- The stiff core of a bionic finger's last segment, behind a rubber pad; three to a hand, 360 a year.
- Datum: end joint's axis; x across, y to the back of the hand, z to the tip.
- Middle segment: its fork is 7.3 mm clear and holds a 2 mm pin at the datum; the tip turns 58° toward the palm. Its end is 14 mm wide, from y −8.2 to 4.8. With the finger straight it ends at z 5, its palm edge rounded to 4.5 mm about y −1.8, z 0.5, and sloping from there out to y −8.2 at z −4; the fork is open down to z −8.2 on the palm side and z −5 at the back.
- Link: 1.9 mm thick at x 0, on a 2 mm pin at y −6.4, z 2, which the tip must hold fast.
- Pad: bonded on the palm side above z 7.7; its seam runs from y −4.4 there to y −1 at the end.
- Length: at most 31 mm beyond the joint.
- Loads: 15 N on the pad at z 20, 57 N from the link, 8 N sideways.
- Dry rooms, frequent knocks.

Knocks and a small number call for a tough piece without a mould: PA12, sintered from powder and left solid apart from the link's slot.

A tongue 6.8 mm wide enters the fork with 0.25 mm a side. The joint's hole is reamed to 2.02 mm and turns on its pin. The link pin's hole is reamed to 1.96 mm, so a knurled pin bites and stays. A 2.4 mm slot, open to z 4.8, lets the link swing.

The link pin can lie in the nylon itself. A 6 mm pin less the slot bears on 3.6 mm, and 57 / (2 × 3.6) = 8 MPa is low enough to hold for minutes.

Above the tongue, the body starts 14.4 mm wide, close to the middle segment's end, and rounds off to a dome 28 mm from the joint. The palm side is cut back along the pad's seam, with 0.05 mm for the bond.

The model, in build123d:

```python
"""Fingertip."""

import functools
import math
from bisect import bisect
from collections import namedtuple
from itertools import accumulate
from build123d import *

Bore = namedtuple("Bore", "at way d depth kind sink", defaults=("drill", 0))
PITCH = {1.6: 0.35, 2: 0.4, 2.5: 0.45, 3: 0.5, 8: 1}
PX = (1, 0, 0)
NX = (-1, 0, 0)
CUT = Mode.SUBTRACT
PIN = 2
PIN_FREE = 2.02
PIN_IN_NYLON = 1.96
LEAD_IN = 0.3  # chamfer where a pin, a pilot or a stem goes in
NYLON_SLOT = 2.4
Size = namedtuple("Size", "first middle tip")
SIZES = {"": Size(44, 25, 28), "long": Size(46, 27, 28), "short": Size(39, 21, 24.5)}
TONGUE_W = 6.8
TIP_EYE = (-6.4, 2)
TIP_SHOULDER = 6.5
GLUE = 0.05
THUMB_TIP_L = 28.5
THUMB_EYE = (-8.5, -2)
THUMB_SHOULDER = 5.5


def outline(points):
    """A sketch through (u, v) or (u, v, corner radius)."""
    with BuildSketch() as sketch:
        with BuildLine():
            Polyline(*[p[:2] for p in points], close=True)
        make_face()
        for u, v, radius in (p for p in points if p[2:] and p[2]):
            fillet(sketch.vertices().sort_by_distance((u, v, 0))[0], radius)
    return sketch.sketch


def across(sketch, x0, x1, mode=Mode.ADD):
    """Extrudes a (y, z) sketch from x0 to x1."""
    extrude(Plane.YZ.offset(x0) * sketch, x1 - x0, dir=PX, mode=mode)


def block(x, y, z, mode=Mode.ADD, at=Location()):
    with Locations(at * Pos(sum(x) / 2, sum(y) / 2, sum(z) / 2)):
        Box(abs(x[1] - x[0]), abs(y[1] - y[0]), abs(z[1] - z[0]), mode=mode)


def pilot(bore):
    """Diameter and depth to which a hole is drilled."""
    return (bore.d - PITCH[bore.d], bore.depth + 2 * PITCH[bore.d]) if bore.kind == "tap" else (bore.d, bore.depth)


def holes(bores):
    for bore in bores:
        d, depth = pilot(bore)
        mouth = [(bore.sink / 2, 0), (bore.d / 2, (bore.sink - bore.d) / 2)] if bore.sink else [(bore.d / 2, 0)]
        core = [(d / 2, bore.depth), (d / 2, depth)] if bore.kind == "tap" else []
        point = 0 if bore.kind == "flat" else d / 2 / math.tan(math.radians(70))
        at = Plane(bore.at, z_dir=bore.way)
        revolve(at * (Plane.XZ * outline([(0, 0), *mouth, (bore.d / 2, bore.depth), *core, (0, depth + point)])), Axis(bore.at, bore.way), mode=CUT)


def section(z, half, front, back, mid, *fullness, bevelled=(False, False)):
    """A rounded outline at height z, widest at y = mid; its front or its back may have flat faces and bevelled corners instead."""
    edges = []
    for (reach, nx, ny), flat in zip(((front - mid, *fullness[:2]), (back - mid, *fullness[2:])), bevelled):
        if flat:
            keep = 2 ** (1 - 1 / nx) - 1
            corners = [Vector(half * u, mid + reach * v, z) for u, v in ((1, 0), (1, keep), (keep, 1), (-keep, 1), (-1, keep), (-1, 0))]
            edges += [Edge.make_line(a, b) for a, b in zip(corners, corners[1:])]
            continue
        turns = [k * math.pi / 600 for k in range(601)]
        fine = [Vector(half * math.copysign(abs(math.cos(t)) ** (2 / nx), math.cos(t)) * (k != 300), mid + reach * abs(math.sin(t)) ** (2 / ny) * (0 < k < 600), z) for k, t in enumerate(turns)]
        run = [0, *accumulate((b - a).length for a, b in zip(fine, fine[1:]))]
        spots = [(bisect(run, s := run[-1] * k / 16) - 1, s) for k in range(1, 16)]
        points = [fine[0], *(fine[i] + (fine[i + 1] - fine[i]) * ((s - run[i]) / (run[i + 1] - run[i])) for i, s in spots), fine[-1]]
        ways = [Vector(0, way * reach, 0).normalized() * (run[-1] / 16) for way in (1, -1)]
        edges.append(Edge.make_spline(points, ways, parameters=list(range(17)), scale=False))
    return Wire(edges)


def evenly(rows, count):
    """Rows at even steps, on curves that pass through the given ones without overshoot."""
    steps = [math.hypot(b[0] - a[0], max(abs(v - u) for u, v in zip(a[1:4], b[1:4]))) for a, b in zip(rows, rows[1:])]
    rates = [[(v - u) / h for u, v in zip(a, b)] for a, b, h in zip(rows, rows[1:], steps)]
    slopes = [rates[0], *([2 * p * q / (p + q) if p * q > 0 else 0 for p, q in zip(a, b)] for a, b in zip(rates, rates[1:])), rates[-1]]
    for i in range(count):
        s, k = i * sum(steps) / (count - 1), 0
        while k < len(steps) - 1 and s > steps[k]:
            s, k = s - steps[k], k + 1
        t, h = s / steps[k], steps[k]
        yield [(1 + 2 * t) * (1 - t) ** 2 * a + t * (1 - t) ** 2 * h * p + t * t * (3 - 2 * t) * b + t * t * (t - 1) * h * q for a, b, p, q in zip(rows[k], rows[k + 1], slopes[k], slopes[k + 1])]


def lofted(rows, wall=0, count=14, **shape):
    """A smooth solid along z through rows (z, half width, front, back, fullness); with wall, the room inside it."""
    rows = list(evenly([r if len(r) > 5 else (*r[:4], (r[2] + r[3]) / 2, *[r[4]] * 4) for r in rows], count))
    if wall:
        near = [(rows[max(k - 1, 0)], rows[min(k + 1, count - 1)]) for k in range(count)]
        rows = [(r[0], *(r[i] + way * wall * math.hypot(1, (b[i] - a[i]) / (b[0] - a[0])) for i, way in ((1, -1), (2, 1), (3, -1))), *r[4:]) for r, (a, b) in zip(rows, near)]
    return Solid.make_loft([section(*r, **shape) for r in rows])


def dome(row, end, apex):
    """Rows that round a section off to a point at z = end, y = apex."""
    z, half, front, back, n = row
    return [(z + (end - z) * math.sqrt(1 - f * f), half * f, apex + (front - apex) * f, apex + (back - apex) * f, 2 + (n - 2) * f) for f in (1, 0.95, 0.85, 0.7, 0.5, 0.3, 0.12)]


def tight_bore(half, at):
    """For a knurled pin, which comes from +x."""
    return Bore((half, *at), NX, PIN_IN_NYLON, 2 * half, "ream", PIN + 2 * LEAD_IN)


def tip_rows(kind):
    if kind == "thumb":
        return [(THUMB_SHOULDER, 7.9, -12.6, 4.4, 2.7), (11, 7.9, -12.6, 4.2, 2.6), (17, 7.4, -11.3, 3.3, 2.4), *dome((21, 6.5, -9.8, 2.4, 2.3), THUMB_TIP_L, -3)]
    length, half = SIZES[kind].tip, 6.8 if kind else 7.2
    return [(TIP_SHOULDER, half, -8.7, 5.3, 2.8), (length * 0.45, half - 0.2, -8.7, 5.2, 2.6), *dome((length - 8.5, half - 0.6, -7, 4.8, 2.4), length, -0.3)]


@functools.cache
def tip_body(kind, wall=0):
    rows = tip_rows(kind)
    return lofted([(z, half - wall, front + wall, back, n) for z, half, front, back, n in rows[:-3]] if wall else rows, count=16)


def pad_sketch(kind, gap=0):
    """All that lies on the palm side of the pad's seam."""
    foot, end, low, high = (THUMB_SHOULDER + 1.2, THUMB_TIP_L, -6, -3) if kind == "thumb" else (TIP_SHOULDER + 1.2, SIZES[kind].tip, -4.4, -1)
    return outline([(-25, foot - gap), (low + gap, foot - gap, 3.5 + gap), (high + gap, end + 1), (high + gap, end + 12), (-25, end + 12)])


def tip_bores(kind):
    return [Bore((TONGUE_W / 2, 0, 0), NX, PIN_FREE, TONGUE_W, "ream"), tight_bore(TONGUE_W / 2, THUMB_EYE if kind == "thumb" else TIP_EYE)]


FINGER_TONGUE = [(-8.4, 0, 2), (-1, -3.4, 3), (3.4, -2.4, 2.8), (4.3, 7.2), (-7.9, 7.2)]
kind = ""
tongue = FINGER_TONGUE
slot_top = 4.8

with BuildPart() as part:
    add(tip_body(kind))
    across(pad_sketch(kind, GLUE), -10, 10, CUT)
    across(outline(tongue), -TONGUE_W / 2, TONGUE_W / 2)
    block((-NYLON_SLOT / 2, NYLON_SLOT / 2), (-15, 10), (-8, slot_top), CUT)
    holes(tip_bores(kind))

result = part.part
```
